A robot's lifting deck slides on four upright guide rods. If an end switch fails, the deck runs on to a hard stop. Each rod needs a soft stop at its bottom and its top, the same part in both places; that makes 400 a year.

- Rod: 20 mm in diameter.
- Moving side: the end of a steel ball bushing, at least 32 mm across.
- Fixed side: an aluminium block at the bottom, a 28 mm steel washer at the top.
- From the bushing's normal end position to the fixed face there are 5 mm. Keep at least 2 mm of it free, so that normal stops never touch.
- Speed at contact: 13 mm/s, with about 320 kg on four rods.
- If the motor stalls there, each stop sees at most about 1.8 kN at the top, when the deck is empty, and about 2.6 kN at the bottom, where the weight of the 320 kg adds to the motor's push.
- Some grease from the guides will reach it.

The energy is small: 320 kg at 13 mm/s carries 0.03 J. The lift motor's rotor, at 3000 rpm, carries more, about 2 J, but gears, belt and screws pass on only a fifth of that, or 0.1 J to each ring. The stop only has to soften metal contact, so a thin flat ring is enough. I cut it by laser from 2 mm NBR sheet, which resists the grease and needs no mould.

At 2 mm thick it leaves 3 mm of free overrun after the switch. The outside is 28 mm, flush with the washer at the top. The bore is 20.4 mm, so the ring slips over the rod without gripping it. Each ring is glued to its fixed face; otherwise the upper one would slide down the rod on to the bushing.

A stalled motor is the hard case. The ring's area is 289 mm², so 2.6 kN at the bottom presses it with about 9 MPa, and 1.8 kN at the top with about 6 MPa. That is high for rubber and will squeeze it strongly. I accept it as a fault load, not as daily duty, and it should be tested.

The part in OpenSCAD (millimetres):

```openscad
// Buffer.

$fn = 96;

ROD_D = 20;
BUFFER_T = 2;
STOP_WASHER = [28, 9, 3];

d = STOP_WASHER[0];
bore_d = ROD_D + 0.4;
t = BUFFER_T;
eps = 0.01;

difference() {
    cylinder(d = d, h = t);
    translate([0, 0, -eps])
        cylinder(d = bore_d, h = t + 2 * eps);
}
```
